The lamp mast of our snow plough robot stands on a 2 mm steel deck that is too thin to hold it. Please design the reinforcement under the deck.

Take the mast's axis as datum, x forward. The mast's foot, on top, is 50 mm long and 124 mm wide, with M8 bolts 47 mm to each side of the axis; their nuts come underneath. On the axis a cable grommet sticks out 6 mm below the deck and is 17 mm across. The body's front panel has a lip under the deck that starts 23 mm ahead of the axis. The body's side walls are 303 mm out.

Mast and lamps weigh about 2.4 kg, with their centre 200 mm above the deck. The wheels are unsprung, so allow five times that weight in any horizontal direction, about 24 N m. Slush and salt get in. One per machine, 300 a year.

The mast brings 24 N m into a 2 mm deck, so the load has to spread before it reaches the thin sheet. A flat plate does this. I use 4 mm S235: bending stiffness goes with thickness cubed, so it is eight times as stiff as the deck. It is laser-cut, stitch-welded under the deck and coated with it. The coat doesn't reach between plate and deck, though, and with the stitches alone salt water would creep in between them and rust both. I therefore have paintable seam sealer run along the plate's whole edge and round the 24 mm hole, after welding and before coating. The mast bolts are set in sealant, which closes the joint at their holes too.

The plate is 300 mm wide, well over twice the foot's width. It is 85 mm long but not centred. The lip leaves only 23 mm in front, so the plate stops at 18 mm there and reaches 67 mm back.

Two 9 mm holes take the mast bolts, whose nuts then bear on 4 mm steel. A 24 mm hole in the middle leaves 3.5 mm all round the grommet. The bead of sealer there may be 2 mm wide, which still leaves 1.5 mm, so the grommet can be pushed in and pulled out. The 10 mm corner radii avoid sharp ends in the sheet.

CAD program (FreeCAD, mm):

```python
"""Doubler."""

import FreeCAD as App
import Part
from FreeCAD import Vector

CLEAR = {3: 3.4, 4: 4.5, 5: 5.5, 6: 6.6, 8: 9, 10: 11}  # clearance holes, ISO 273
DOUBLER, DOUBLER_T, DOUBLER_FRONT = (85, 300), 4, 470  # under the mast; edge and middle hole are sealed after welding, before coating
MAST_X = 452
MAST_BOLTS = 47  # the bolts are set in sealant
GROMMET_ROOM = 24  # in foot and doubler, round the deck's grommet


def mast_holes():
    holes = [Part.makeCylinder(GROMMET_ROOM / 2, DOUBLER_T)]
    for y in (-MAST_BOLTS, MAST_BOLTS):
        holes.append(Part.makeCylinder(CLEAR[8] / 2, DOUBLER_T, Vector(0, y, 0)))
    return holes


plate = Part.makeBox(*DOUBLER, DOUBLER_T, Vector(DOUBLER_FRONT - DOUBLER[0] - MAST_X, -DOUBLER[1] / 2, 0))
corners = [e for e in plate.Edges if abs(e.BoundBox.ZLength - DOUBLER_T) < 0.01]
plate = plate.makeFillet(10, corners)
plate = plate.cut(mast_holes())

result = plate
Part.show(result)
```
